Two of these make one anticlockwise rotor (seen from above) on a small camera quadcopter. Each hangs loose on its own pivot, so that it can be pushed aside for packing and is flung out by the spin.

- Pivot: a shoulder screw with a shank 2.8 mm across and 3.9 mm long, under a head 5 mm across and 1.3 mm high.
- The pivot stands 5.4 mm from the rotor axis on a flat seat. The motor's shaft end, 2.6 mm across, rises 2 mm above that seat on the axis.
- Nothing may hang below the seat; the top of the motor lies 0.4 mm under it.
- The nearest neighbouring rotor axis is 199 mm away.
- Hover: 0.64 N a rotor at 6,750 rpm, for 8 mN m at most. Top speed is 9,200 rpm at the battery's nominal voltage, and about 10,000 rpm when it is fully charged.
- It will hit grass and twigs.
- Yearly need: 200,000.

Power decides the length. With 69 mm from pivot to tip the disc is 149 mm across, and 0.64 N ideally takes 2.5 W. The motor offers 8 mN m × 707 rad/s = 5.7 W, which leaves room for drag; the thrust is to be tested.

I mould the blade in PA6, which bends in a strike where a brittle plastic would snap. The chord is widest, about 19 mm, near the middle. The pitch falls from about 17° near the root to 8° near the tip, because the tip moves faster. Thickness goes from about 2 mm beside the hub to 0.9 mm at the tip, with edges of 0.65 mm, which still fill. The mould parts along the blade's mean line.

The hub is 7.2 mm across, 0.5 mm clear of the shaft's end. Its bore is 3 mm, and the screw's head sinks into a 5.2 mm recess above it. 3.7 mm of hub under the head leaves 0.2 mm of end play, so the blade swings freely. At top speed on a full battery its 1.4 g, centred about 35 mm out, pull with 0.0014 × 0.035 × 1,047² = 54 N.

The model, in CadQuery:

```python
"""Blade A. Turns anticlockwise, seen from above.

The origin lies on the pivot's axis, at the hub's underside, with x toward the tip; flung out, the blade has the rotor axis at x = -5.4.
"""

import math
import cadquery as cq

PLAY = 0.1
HUB_D, HUB_HEIGHT, HUB_BORE = 7.2, 5, 3
PIVOT_HEAD_D = 5
PIVOT_SHANK = 3.9
BLADE_EDGE = 0.65
BLADE = [
    (2, 2.3, -2.3, 3.3, 2.5, 2.6, 0.1),
    (6, 3.9, -3.2, 4.3, 1.7, 2.1, 0.2),
    (12, 7.2, -6.8, 5.3, 0.9, 1.6, 0.6),
    (20, 8.6, -9.8, 5.6, 0.5, 1.4, 0.9),
    (32, 8.5, -10.6, 5, 0.5, 1.3, 0.9),
    (44, 7.8, -9.7, 4.1, 0.7, 1.2, 0.8),
    (54, 6.8, -8, 3.3, 0.9, 1.1, 0.6),
    (63, 5.6, -5.5, 2.7, 1.2, 1, 0.4),
    (67, 4.6, -3.9, 2.4, 1.4, 0.9, 0.3),
    (69, 2, -3.1, 2.1, 1.5, 0.9, 0.1),
]


def tan(degrees):
    return math.tan(math.radians(degrees))


def eased(rows, count):
    """Rows at even steps on curves that pass through the given ones and never overshoot them."""
    steps = [math.hypot(b[0] - a[0], 1.5 * (b[1] - a[1])) for a, b in zip(rows, rows[1:])]
    rates = [[(v - u) / h for u, v in zip(a, b)] for a, b, h in zip(rows, rows[1:], steps)]
    slopes = [rates[0], *([2 * p * q / (p + q) if p * q > 0 else 0 for p, q in zip(a, b)] for a, b in zip(rates, rates[1:])), rates[-1]]
    out = []
    for i in range(count):
        s, k = i * sum(steps) / (count - 1), 0
        while k < len(steps) - 1 and s > steps[k]:
            s, k = s - steps[k], k + 1
        t, h = s / steps[k], steps[k]
        out.append([(1 + 2 * t) * (1 - t) ** 2 * a + t * (1 - t) ** 2 * h * p + t * t * (3 - 2 * t) * b + t * t * (t - 1) * h * q for a, b, p, q in zip(rows[k], rows[k + 1], slopes[k], slopes[k + 1])])
    return out


def blade_line(row, t):
    """A point of a blade section's mean line, from the trailing edge (0) to the leading edge (1)."""
    r, lead, trail, lead_z, trail_z, _, camber = row
    return cq.Vector(r, trail + (lead - trail) * t, trail_z + (lead_z - trail_z) * t + camber * 4 * t * (1 - t))


sections = []
steps = [0, 0.25, 0.6, 0.85, 1]
for row in eased(BLADE, 20):
    swell = (row[5] - BLADE_EDGE) / 2
    upper, lower = (
        [blade_line(row, t) + cq.Vector(0, 0, side * (BLADE_EDGE / 2 + swell * share)) for t, share in zip(steps, (0, 0.65, 1, 0.75, 0))]
        for side in (1, -1)
    )
    sections.append(
        cq.Wire.assembleEdges(
            [
                cq.Edge.makeSpline(upper, parameters=steps),
                cq.Edge.makeLine(upper[-1], lower[-1]),
                cq.Edge.makeSpline(lower, parameters=steps),
                cq.Edge.makeLine(lower[0], upper[0]),
            ]
        )
    )

hub = (
    cq.Workplane("XZ")
    .polyline([(0, 0), (HUB_D / 2 - 0.05, 0), (HUB_D / 2, 2.9), (HUB_D / 2 - 0.05, HUB_HEIGHT), (0, HUB_HEIGHT)])
    .close()
    .revolve(360, (0, 0, 0), (0, 1, 0))
    .faces(">Z")
    .edges()
    .fillet(0.4)
)
bore = cq.Solid.makeCone(HUB_BORE / 2, HUB_BORE / 2 + 7 * tan(0.2), 7, cq.Vector(0, 0, -1))
head_seat = cq.Workplane("XY", origin=(0, 0, PIVOT_SHANK - 2 * PLAY)).circle(PIVOT_HEAD_D / 2 + 0.1).extrude(6 - PIVOT_SHANK + 2 * PLAY)

blade = cq.Workplane(obj=cq.Solid.makeLoft(sections)).union(hub).cut(bore).cut(head_seat)

result = blade
```
